Three keys and three indicator windows on the side of an air bar need one cover that seals them and can be wiped with alcohol.

Take the middle window-and-key line as the x axis. All positions are in mm.

- Push buttons, 3.5 wide, at x = -35.5, -24.5 and -13.5. They end level with the housing's face and travel 0.25, for which the switch itself takes 1.6 N. The cover must not touch them at rest.
- Round them the face has a pocket 44 x 26, 1 deep, centred at x = -24.5.
- Clear acrylic discs, 7.2 across, lie flush in the face at x = 2, 17 and 27. The cover holds them in and leaves a 5 mm view.
- Flush screw heads, 4.5 wide, to be hidden: (-50.5, 0), (3, 10), (45, -5).
- Free flat face: x from -78 to 64, y from -25 to 20.

A key should need no more than 5 N. Yearly need: 3,000.

A self-adhesive film seals the face and flexes at the keys without separate buttons. PET stands up to alcohol and repeated bending. The 0.3 mm film is formed warm, then trimmed to 110 x 36 mm with 4 mm corners, which covers all three screw heads.

The keys are embossed 0.3 mm high, 8 mm square on top with 45° sides. The raised pads can be felt, and their hollow undersides stand 0.3 mm clear of the buttons.

A press closes that gap and then moves the switch 0.25 mm, 0.55 mm in all. The film sinks into the 1 mm pocket, so 0.45 mm stays in reserve. There is no adhesive over the pocket.

The 5 mm holes leave a 1.1 mm ring of film over each clear disc's edge, and the adhesive there holds it. But they also leave the acrylic bare, and wiping with alcohol crazes it. So the discs' designer is asked to make them of clear PET instead, which stands up to alcohol as the film does. They stay 7.2 mm across and flush with the face, so the film's holes and adhesive suit them unchanged.

Key force is the weak point: about 5 N is estimated, and more where tolerances widen the gap. It has to be tested.

The model, in CadQuery:

```python
"""Overlay. Self-adhesive film with three embossed keys, free of adhesive over the pocket."""

import cadquery as cq

KEY_SIZE = 8
KEY_RISE = 0.3
KEY_X = [-238.5 + 11 * i for i in range(3)]
WINDOW_X, WINDOW_D = (-201, -186, -176), 5
OVERLAY_X, OVERLAY, OVERLAY_T = -203, (110, 36, 4), 0.3


def key_pads():
    outline = (
        cq.Sketch()
        .push([(x - OVERLAY_X, 0) for x in KEY_X])
        .rect(KEY_SIZE + 2 * KEY_RISE, KEY_SIZE + 2 * KEY_RISE)
        .reset()
        .vertices()
        .fillet(0.5 + KEY_RISE)
        .reset()
    )
    return cq.Workplane("XY").placeSketch(outline).extrude(KEY_RISE, taper=45)


pads = key_pads()
length, width, corner_radius = OVERLAY
overlay = (
    cq.Workplane("XY")
    .box(length, width, OVERLAY_T, centered=(True, True, False))
    .edges("|Z")
    .fillet(corner_radius)
    .faces(">Z")
    .workplane(origin=(0, 0, 0))
    .pushPoints([(x - OVERLAY_X, 0) for x in WINDOW_X])
    .hole(WINDOW_D)
    .union(pads.translate((0, 0, OVERLAY_T)))
    .cut(pads)
)

result = overlay
```
